- Holds a robot joint's motor and gear on one axis in its housing. Two per robot, 600 a year.
- Datum: the housing's end face, outward positive. Housing: 93 mm bore, twelve M4 threads on 102 mm, 3 mm dowel at 15°.
- Gear: 110 mm flange on the same screws, 76 mm centring bore, three M2.5 threads on 102 mm at 75°, 195° and 285° to hold it before installation. Its reaction peaks at 204 N m.
- A bright ring with a 110 mm bore is bonded round the case at the datum.
- Hollow shaft: front bearing 30 × 42 × 7 from −4.5 to 2.5 mm, with the gear's thrust both ways; grease seal 30 × 40 × 5 ending at 9 mm.
- Stator: 80 mm across, from −35.5 to −13.5 mm, with 5 mm end turns.
- Rear plate, with the brake behind it on the same screws: 80 mm spigot, seated at −43.5 mm, six M3 screws on 85.5 mm at 30°, 100°, 150°, 210°, 270° and 330°.
- The housing is pressurised, the gear greased.

Gear, bearing and stator must run true to each other, so I put all their seats in one piece of turned 6061-T6. A separate front plate and sleeve would add a joint between them.

A 3 mm flange is clamped between gear and housing. The gear's 204 N m goes through the screws and this flange, and the thin sleeve behind sees only motor and brake. A 75.98 mm spigot centres the gear. O-rings seal under the gear and in the housing bore.

The bearing's outer ring is held between a 1.5 mm web and a retaining ring in a groove, so it takes thrust both ways. The web also separates it from the grease seal.

Behind the flange a 92.9 mm spigot, 7 mm long, centres the case in the 93 mm bore. The rest is 91 mm across, to pass that bore. With the 80 mm stator that leaves a 5.5 mm wall, just enough for M3 threads with 1.25 mm on each side. A step to 77 mm stops the stator at its depth.

CAD program (CadQuery, mm):

```python
"""Elbow motor case."""

from math import cos, hypot, radians, sin
import cadquery as cq

SEAT_FIT = 0.1  # what a turned spigot is smaller than the milled seat of a casting
BOND = 0.05  # what a bonded shaft is smaller than its bore
CENTRE = 0.02  # the same for the H6 spigots that keep gear, motor and cable tube on one axis
SNUG = 0.01
DOWEL_PLAY = 0.1  # in the piece that a dowel only clocks
LEAD_IN = 0.5
EDGE = 0.3
PITCH = {2.5: 0.45, 3: 0.5, 4: 0.7, 5: 0.8, 6: 1}
CLEAR = {2.5: 2.9, 3: 3.4, 4: 4.5, 5: 5.5, 6: 6.6, 8: 9}
COUNTERSINK = {2.5: 5.7, 3: 6.8}
GROOVE_WIDTH, GROOVE_DEPTH = 2, 1.15  # for a static O-ring's cord of 1.5, which they squeeze by a quarter
RING_GROOVE = (0.9, 0.5)
BEARING_RING = 0.7

SHIM = 0.5  # steel seat of a wave spring
BOLTS = 12  # in the gear's flange and in its output
BRAKE_ANGLES, HOLDING_ANGLES = (30, 100, 150, 210, 270, 330), (75, 195, 285)  # uneven, so that rear plate, brake and gear fit one way only
HOLDING_SCREW = 2.5  # keeps the gear on its motor case until the housing's screws go in
PILOT, HUB = 3, 3  # heights of the motor case's spigot in the gear, and of the hub on it
STEP = 1.5  # height of the rear plate's two spigots

# shaft
web = 37
bearing = (30, 42, 7)
seal = (30, 40, 5)
spring = (35, 41.6, 0.5, 2)

# gear, housing and motor
gear, gear_circle, gear_screw, pilot = 110, 102, 4, 76
mouth, dowel = 93, 3
case_diameter, case_flange, case_spigot = 91, 3, 7
stator, stack, winding = 80, 22, 5
brake_flange, brake_screw = 4, (3, 20)

# levels along the axis
pilot_top = case_flange + PILOT
hub_top = pilot_top + HUB
seal_seat = hub_top - seal[2]
bearing_top = seal_seat - 1.5
bearing_end = bearing_top - bearing[2]
floor = bearing_end - HUB
stack_top = floor - 1 - winding
stack_end = stack_top - stack
plate_top = stack_end - winding - 1.5
case_end = plate_top - STEP
plate_end = plate_top - bearing[2] - spring[3] - SHIM


def polar(radius, angle):
    return radius * cos(radians(angle)), radius * sin(radians(angle))


def chamfered(points):
    """A turned outline as (diameter, z); a third value chamfers that corner."""
    out = []
    for k, (d, z, *size) in enumerate(points):
        for other in (points[k - 1], points[(k + 1) % len(points)]) if size else ():
            part = size[0] / hypot((other[0] - d) / 2, other[1] - z)
            out.append((d + (other[0] - d) * part, z + (other[1] - z) * part))
        if not size:
            out.append((d, z))
    return out


def turned(points):
    """A turned piece, from its outline."""
    half = [(d / 2, z) for d, z in chamfered(points)]
    return cq.Workplane("XZ").polyline(half).close().revolve(360, (0, 0, 0), (0, 1, 0))


def band(inner, outer, low, high):
    """A plain ring."""
    return turned([(inner, low), (outer, low), (outer, high), (inner, high)])


def from_below(part, places, z):
    """The places of holes that are drilled upwards from z."""
    plane = cq.Plane(origin=(0, 0, z), xDir=(1, 0, 0), normal=(0, 0, -1))
    return part.copyWorkplane(cq.Workplane(plane)).pushPoints([(x, -y) for x, y in places])


hub = bearing[1] + 6
seat = bearing[1] + SNUG
outside = [
    (hub, hub_top, EDGE),
    (hub, pilot_top),
    (pilot - CENTRE, pilot_top, LEAD_IN),
    (pilot - CENTRE, case_flange),
    (gear - BOND, case_flange, EDGE),
    (gear - BOND, 0, EDGE),
    (mouth - SEAT_FIT, 0),
    (mouth - SEAT_FIT, -case_spigot, LEAD_IN),
    (case_diameter, -case_spigot),
    (case_diameter, case_end, EDGE),
]
inside = [
    (stator, case_end, EDGE),
    (stator, stack_top),
    (stator - 3, stack_top),
    (stator - 3, floor),
    (seat, floor, EDGE),
    (seat, bearing_top),
    (web, bearing_top),
    (web, seal_seat),
    (seal[1], seal_seat),
    (seal[1], hub_top, EDGE),
]
case = turned(outside + inside)

# O-ring grooves: round the spigot, and under the gear
case_ring = mouth - GROOVE_DEPTH
groove_middle = -case_spigot / 2
case = case.cut(band(mouth - 2 * GROOVE_DEPTH, mouth + 1, groove_middle - GROOVE_WIDTH / 2, groove_middle + GROOVE_WIDTH / 2))
case = case.cut(band(case_ring - GROOVE_WIDTH, case_ring + GROOVE_WIDTH, case_flange - GROOVE_DEPTH, case_flange))

# the groove behind the front bearing
ring_width, ring_depth = RING_GROOVE
ring_low = bearing_end - BEARING_RING
case = case.cut(band(bearing[1] - 1, bearing[1] + 2 * ring_depth, ring_low, ring_low + ring_width))

# gear screws
case = (
    case.copyWorkplane(cq.Workplane("XY", origin=(0, 0, case_flange)))
    .polarArray(gear_circle / 2, 0, 360, BOLTS)
    .hole(CLEAR[gear_screw])
)

# the hole that a dowel enters from below, with its lead-in
gear_dowel = [polar(gear_circle / 2, 180 / BOLTS)]
dowel_hole = dowel + DOWEL_PLAY
case = from_below(case, gear_dowel, 0).cskHole(dowel_hole, dowel_hole + 2 * EDGE, 90, case_flange)

# holding screws
holding_holes = [polar(gear_circle / 2, angle) for angle in HOLDING_ANGLES]
case = from_below(case, holding_holes, 0).cskHole(CLEAR[HOLDING_SCREW], COUNTERSINK[HOLDING_SCREW], 90, case_flange)

# blind threads for the brake screws, with the core holes under them
case_circle = (stator + case_diameter) / 2
brake_holes = [polar(case_circle / 2, angle) for angle in BRAKE_ANGLES]
thread = brake_screw[0]
brake_thread = brake_screw[1] - brake_flange - (case_end - plate_end) + 1
drilled_depth = brake_thread + 2.5 * PITCH[thread]
case = from_below(case, brake_holes, case_end).hole(thread, brake_thread)
case = from_below(case, brake_holes, case_end).hole(thread - PITCH[thread], drilled_depth)

result = case
```
